A stage table must be pushed forward by a motor-driven nut but never pulled back by it: a spring does that, and if the table is held the nut must run up to 30 mm rearward alone without turning. From the M6 screw's axis and the middle of the block's four fixing screws, the table's top lies 6.5 mm below with M3 threads at ±10 × ±10 mm; the nut, 11 mm square with 2 mm corner radii in plan and 42 mm long, starts 16.5 mm ahead; and a sensor flag sits 7.5 mm above the axis on two M2 threads, 9 mm to the right, seen from the front, and ±3 mm along. At mid-travel a fixed housing, 16 mm wide where the block meets it, stands 44 mm ahead, bearing a rubber buffer 11 mm across and 3 mm thick, to be met after 16 mm and backed by a solid stop 0.5 mm later; thrust reaches 85 N, motor torque 0.1 N m, and 150 are made yearly.

The one-way push comes from a wall in front of the nut and nothing behind it. The wall is 8.5 mm thick with a 7 mm hole for the screw; the nut's front is flat over 7 mm of its width, so 85 N on roughly 38 mm² is about 2 MPa.

Behind it a channel 11.2 mm wide runs out through the rear end. It leaves 0.1 mm each side of the nut, enough to slide and still stop it turning. After 30 mm alone, 8.5 mm of nut remains inside. The channel is open below, so it can be milled from there, and the table closes it.

At the front a 12 mm wide recess takes the buffer. The horns beside it stand 2.5 mm forward, so they meet the housing once the 3 mm rubber has given 0.5 mm.

The block is milled from 6061, 28 mm wide and 14 mm high. Four sunk M3 screws in 3.4 mm holes let it find its place on the screw before tightening.

CAD program (FreeCAD, mm):

```python
"""Y nut block. Its front wall bears on the nut, which the channel behind keeps from turning. Two horns beside the buffer are the solid front stop.
The origin lies on the screw's axis, at the middle of the four fixing screws; +y points up, +z to the rear and +x to the left, seen from the front.
So on this part the way named LEFT (+y) is up, UP (+z) is to the rear and DOWN (-z) is forward."""

import FreeCAD as App
import Part
from FreeCAD import Vector

DOWN = Vector(0, 0, -1)
LEFT = Vector(0, 1, 0)


def grid(xs, ys):
    return [(x, y) for x in xs for y in ys]


def both(value):
    return -value, value


PITCH = {2: 0.4, 2.5: 0.45, 3: 0.5, 4: 0.7, 5: 0.8, 6: 1}
CLEAR = {2: 2.4, 2.5: 2.9, 3: 3.4, 4: 4.5, 5: 5.5}
COUNTERBORE = {3: 6, 4: 8}
FOOT_H = 16
BASE_T = 8
BASE_Z = FOOT_H + BASE_T
RAIL_9 = dict(w=9, h=6.5, length=75, pitch=20, sunk=3.5, block_w=20, block_l=40, top=10, gap=2, holes=(15, 16), thread=3)
RAIL_12 = dict(w=12, h=8, length=120, pitch=25, sunk=4.5, block_w=27, block_l=45, top=13, gap=3, holes=(20, 20), thread=3.5)
SEAT_DEPTH = 1.5
AXIS_H = 22
SHOULDER_HOLE = 7
FLANGE_T = 3
NUT_BLOCK_L = 44
NUT_BLOCK_HALF = 14
NUT_BLOCK_TOP = 7.5
FOLLOWER_GAP = 0.5
BUFFER_T = 3
BUFFER_GIVE = 0.5
FLAG_HOLES = grid((-9,), both(3))
TABLE_T = 7
TABLE_Z = BASE_Z - SEAT_DEPTH + RAIL_9["top"]
TABLE_TOP = TABLE_Z + TABLE_T
Y_NUT_SIDE = 11
Y_NUT_L = 42
Y_NUT_START = NUT_BLOCK_L / 2 + FOLLOWER_GAP + FLANGE_T - Y_NUT_L  # the nut's front, from the middle of the four fixing screws
Y_CHANNEL_PLAY, Y_CHANNEL_R, BUFFER_ROOM = (0.1, 0.3), 1.7, 12  # the play beside the nut, and over it
Y_BUFFER_FACE = -NUT_BLOCK_L / 2 - FLANGE_T


def along(y, spots):
    """Points (x, z) on a face across y."""
    return [Vector(x, y, z) for x, z in spots]


def block(x, y, z):
    return Part.makeBox(x[1] - x[0], y[1] - y[0], z[1] - z[0], Vector(x[0], y[0], z[0]))


def slab(x, y, z, radius):
    """A block with round corners about the y axis."""
    box = block(x, y, z)
    return box.makeFillet(radius, [e for e in box.Edges if e.BoundBox.YLength > (y[1] - y[0]) / 2])


def bore(shape, points, way, *steps):
    """Holes in a face that looks along way; each step is a diameter and its depth."""
    for p in points:
        for d, depth in steps:
            shape = shape.cut(Part.makeCylinder(d / 2, depth, p, way * -1))
    return shape


def blind_tap(shape, points, way, d, depth):
    """A thread whose core hole goes three pitches deeper."""
    return bore(shape, points, way, (d, depth), (d - PITCH[d], depth + 3 * PITCH[d]))


NUT_BLOCK_SCREWS = grid(both(RAIL_12["holes"][0] / 2), both(RAIL_12["holes"][1] / 2))
Y_NUT_H = BASE_Z + AXIS_H - TABLE_TOP
Y_NUT_GRIP = 10.5


def nut_block(height, grip, start):
    """A block round a stage's screw, with four screws down and a home flag on top."""
    shape = block(both(NUT_BLOCK_HALF), (-height, NUT_BLOCK_TOP), (start, NUT_BLOCK_L / 2))
    shape = bore(shape, along(NUT_BLOCK_TOP, NUT_BLOCK_SCREWS), LEFT, (COUNTERBORE[3], height + NUT_BLOCK_TOP - grip), (CLEAR[3], height + NUT_BLOCK_TOP))
    return blind_tap(shape, along(NUT_BLOCK_TOP, FLAG_HOLES), LEFT, 2, 4)


horns, (side, over) = Y_BUFFER_FACE - BUFFER_T + BUFFER_GIVE, Y_CHANNEL_PLAY
part = nut_block(Y_NUT_H, Y_NUT_GRIP, horns)
part = part.cut(block(both(BUFFER_ROOM / 2), (-Y_NUT_H, NUT_BLOCK_TOP), (horns, Y_BUFFER_FACE)))
part = part.cut(slab(both(Y_NUT_SIDE / 2 + side), (-Y_NUT_H, Y_NUT_SIDE / 2 + over), (Y_NUT_START, NUT_BLOCK_L), Y_CHANNEL_R))
part = bore(part, [Vector(0, 0, Y_BUFFER_FACE)], DOWN, (SHOULDER_HOLE, Y_NUT_START - Y_BUFFER_FACE))

result = part.removeSplitter()
Part.show(result)
```
